A mower's body rests on four posts with ball heads. This part joins each ball to the body, so 160,000 are needed a year.

- Ball: Ø10 on a neck of Ø5.4. The post leans up to 23° against the body.
- Seat in the body: a round pocket, Ø15.6 near its mouth and Ø15.4 at a step 12 mm further up. The step is 0.8 mm wide; above it a hole of Ø13.8 runs on. A plate with a hole of Ø12.2 closes the mouth. The ball's centre lies 5 mm above that plate.
- The body is pressed on by hand, onto four balls at once, and can be pulled off again for service.
- Lifted by its body, the 12.4 kg machine pulls with about 30 N on each joint.
- Outdoors, with dirt, rain and frost.

The joint must snap, swivel and calm the body's rattle. One piece of EPDM does all three.

It fills the pocket with 0.03 mm to spare on the radius, so the pocket backs it up. Inside is a spherical hollow of Ø10. Below it the opening narrows to a throat of Ø7.6, so the ball has to spread the rubber by 1.2 mm on each side to pass. A cone from Ø11 guides it there. Whether this lip holds 30 N and still lets go by hand has to be tested. So has the seat at the top: only 0.4 mm of the rim lies flat under the step, and the push that snaps the ball in must not drive the rubber past it.

At 23° the neck presses about 0.5 mm into the lip, which the rubber takes. A wider throat would avoid that but hold the ball less.

The wall beside the ball is about 2.7 mm, the roof 2 mm. A 3 mm hole in the roof lets the air out as the ball goes in. The part is stripped off the moulding core's ball in the same way as it later leaves the post.

CAD program (CadQuery, mm):

```python
"""Ball socket. Heights count from the ground under the mower; the top of the plate that closes the pocket lies at z = 196."""

import math
import cadquery as cq

BALL = (201, 5)
SOCKET_Z = (196, 208)
SOCKET_R = 7.8
SOCKET_THROAT = 3.8
SOCKET_VENT = 3  # lets the air out as the ball goes in
SOCKET_PLATE = (6.1, 2.2, 16.5)  # under each socket: radius of its hole, thickness, its screws from the axis

low, high = SOCKET_Z
centre, ball = BALL
throat = centre - math.sqrt(ball**2 - SOCKET_THROAT**2)
vent = SOCKET_VENT / 2
vent_low = centre + math.sqrt(ball**2 - vent**2)

result = (
    cq.Workplane("XZ")
    .moveTo(SOCKET_THROAT, throat)
    .lineTo(SOCKET_PLATE[0] - 0.6, low)
    .lineTo(SOCKET_R - 0.03, low)
    .lineTo(SOCKET_R - 0.13, high - 0.6)
    .lineTo(SOCKET_R - 0.5, high)
    .lineTo(vent, high)
    .lineTo(vent, vent_low)
    .threePointArc((ball, centre), (SOCKET_THROAT, throat))
    .close()
    .revolve(360, (0, 0, 0), (0, 1, 0))
)
```
